Wanted: the large gear of an open 5:1 pair that drives a solar toy car. It is in full view, in sun and in damp air, and runs dry. Positions are along the axle from the car's middle.

- Pinion: 12 teeth, module 0.5, 20 degrees, shifted outward by 0.3, teeth thinned by 0.05 mm, 7.3 mm over the tips and 4.7 over the roots, from 11.2 to 17.2.
- Centres: 18 mm, which may close to 17.75 without jamming.
- Axle: 2.5 mm, with a knurl of 2.6 over its crests from 13.8 to 18.7. The gear is fast on it.
- A 6 mm washer runs against the gear's inner face at 13.5; a 3 mm sleeve meets its outer end at 19.0.
- Axle's end play: 0.6 mm.
- The floor is 21.75 mm below the axle.
- Torque 5.2 mN m at stall, speed 460 rpm.
- 2,000 pieces a year.

Tooth load is tiny: 5.2 / 15 = 0.35 N. What matters is that a 30 mm gear keeps its size, so I mould it in acetal, which hardly swells in damp air, in a UV-stabilised grade.

It has 60 teeth, shifted inward by 0.3 to match the pinion and keep the centres at 18. The teeth are thinned by 0.15 mm, which with the pinion's 0.05 makes 0.2 of backlash, and leave 0.3 mm between tip and root. Closing the centres by 0.25 takes up 2 x 0.25 x tan 20° = 0.18 of the backlash, so they can close without jamming. The gear measures 30.7 mm over its tips and clears the floor by 6.4.

The toothed disc is only 1.5 mm thick. It runs on the pinion with more than 2 mm to spare on each side, so end play does no harm.

So thin a disc would wobble on the axle. A hub of 5.5 mm diameter brings the length to 5.5 mm, which fills the space between washer and sleeve. The hub has 1 degree of draft, and the 2.5 mm bore presses on the knurl.

The part in CadQuery (millimetres):

```python
"""Spur gear. z = 0 is its inner face, 13.5 from the car's middle, and +z points outward along the axle."""

import math
import cadquery as cq

AXLE_D = 2.5  # cold-drawn rod, left unhardened, so that a fall bends it and doesn't snap it
BORE_CHAMFER = 0.15
MODULE = 0.5
PRESSURE_ANGLE = 20
GEAR_TEETH = 60
SHIFT = 0.3  # outward on the pinion, inward on the gear
GEAR_THINNED = 0.15
TIP_ROOM = 0.3  # between tip and root, so that the centres can close
ROOT_R = 0.15
GEAR_W = 1.5
GEAR_HUB_D = 5.5
GEAR_L = 5.5  # over its hub
GEAR_HUB_DRAFT, GEAR_HUB_R = 1, 0.3


def toothed(teeth, shift, thinned):
    """The outline of an involute spur gear, with a tooth toward +x."""
    pitch, pressure = MODULE * teeth / 2, math.radians(PRESSURE_ANGLE)
    base, tip, root = pitch * math.cos(pressure), pitch + MODULE * (1 + shift), pitch - MODULE * (1 - shift) - TIP_ROOM
    thickness = MODULE * (math.pi / 2 + 2 * shift * math.tan(pressure)) - thinned
    base_angle = thickness / (2 * pitch) + math.tan(pressure) - pressure

    def polar(radius, angle):
        return (radius * math.cos(angle), radius * math.sin(angle))

    def flank(radius, side, turn):
        roll = math.acos(base / radius)
        return polar(radius, turn + side * (base_angle - math.tan(roll) + roll))

    # the root fillet's centre lies on the flank's normal, which touches the base circle
    reach = math.sqrt((root + ROOT_R) ** 2 - base**2)
    foot = math.hypot(base, reach - ROOT_R)
    root_angle = base_angle - (reach - ROOT_R) / base + math.atan(reach / base)

    radii = [foot + (tip - foot) * (k / 5) ** 1.5 for k in range(6)]
    step = 2 * math.pi / teeth
    outline = cq.Workplane("XY").moveTo(*polar(root, -root_angle))
    for k in range(teeth):
        turn = k * step
        outline = (
            outline.radiusArc(flank(foot, -1, turn), ROOT_R)
            .spline([flank(r, -1, turn) for r in radii[1:]], includeCurrent=True)
            .threePointArc(polar(tip, turn), flank(tip, 1, turn))
            .spline([flank(r, 1, turn) for r in radii[-2::-1]], includeCurrent=True)
            .radiusArc(polar(root, turn + root_angle), ROOT_R)
            .threePointArc(polar(root, turn + step / 2), polar(root, turn + step - root_angle))
        )
    return outline.close()


taper = (GEAR_L - GEAR_W) * math.tan(math.radians(GEAR_HUB_DRAFT))
hub = (
    cq.Workplane("XZ")
    .polyline([(0, GEAR_W), (GEAR_HUB_D / 2, GEAR_W), (GEAR_HUB_D / 2 - taper, GEAR_L), (0, GEAR_L)])
    .close()
    .revolve(360, (0, 0, 0), (0, 1, 0))
)
result = (
    toothed(GEAR_TEETH, -SHIFT, GEAR_THINNED)
    .extrude(GEAR_W)
    .union(hub)
    .edges("%CIRCLE")
    .filter(lambda edge: edge.IsClosed())
    .fillet(GEAR_HUB_R)
    .faces(">Z")
    .workplane(origin=(0, 0, GEAR_L))
    .cskHole(AXLE_D, AXLE_D + 2 * BORE_CHAMFER, 90)
)
```
